Camera and actuator leads enter a robot's turret through its front wall. They arrive with plugs already on, so the wall has a window that passes the plugs. Design the plate that then closes it and holds the two cable glands.

- Datum: the window's centre line, and height above the ground. The window is a slot 30 mm wide with round ends, from 330 to 393.
- Glands: M16 × 1.5, on the centre line at heights 345 and 378. Their lock nuts are 24 mm across flats and sit behind the plate, within the window.
- M4 threads lie 14 mm to each side of the centre line, at heights 317 and 402.
- The wall is flat for 28 mm to one side of the centre line, and from 295 to 460 in height.
- The conduits swing with the nozzle and tug at the glands.
- Spray and heat. 20 a year.

The plate is a flat piece of 2 mm aluminium 5052, laser-cut and powder-coated, which is bedded on the wall in sealant. A separate gasket would let the plate rock as the conduits tug.

It is 44 mm wide and 101 high, from 309 to 410. That overlaps the window by 7 mm at the sides, 21 below and 17 above, and stays on the flat of the wall. The four screws lie beyond the window's ends, which keeps the plate narrow.

The gland holes are 16.5 mm, 33 mm apart. A lock nut measures 27.7 mm across its corners, so two fit side by side, and each also clears the 30 mm window. Plate, glands and leads therefore come away as one when the four screws are out, without undoing a gland. Screw holes are 4.5 mm, and the corners have a 5 mm radius.

CAD program (CadQuery, mm):

```python
"""Gland plate. The window's centre line is at y = 130, z is the height above the ground, and the wall's outer face lies on x = 0, with the plate on its -x side."""

import cadquery as cq

SIDES = (-1, 1)
CLEAR = {3: 3.4, 4: 4.5, 5: 5.5, 6: 6.6, 8: 9, 10: 11, 12: 13.5}
SKIN = 2
SKIRT_SCREW_Z = 317
GLAND_Y = 130
GLAND_PLATE_W = 44
GLAND_PLATE_TOP = 402
GLANDS = [(GLAND_Y, 378), (GLAND_Y, 345)]
GLAND_PLATE_SCREWS = [(GLAND_Y + s * 14, z) for z in (SKIRT_SCREW_Z, GLAND_PLATE_TOP) for s in SIDES]
FITTING_D = 16


def make_gland_plate():
    middle, height = (SKIRT_SCREW_Z + GLAND_PLATE_TOP) / 2, GLAND_PLATE_TOP - SKIRT_SCREW_Z + 16
    plate = (
        cq.Workplane("YZ")
        .center(GLAND_Y, middle)
        .rect(GLAND_PLATE_W, height)
        .extrude(-SKIN)
        .edges("|X")
        .fillet(5)
    )
    glands = cq.Workplane("YZ").pushPoints(GLANDS).circle((FITTING_D + 0.5) / 2).extrude(-SKIN)
    screws = cq.Workplane("YZ").pushPoints(GLAND_PLATE_SCREWS).circle(CLEAR[4] / 2).extrude(-SKIN)
    return plate.cut(glands).cut(screws)


result = make_gland_plate()
```
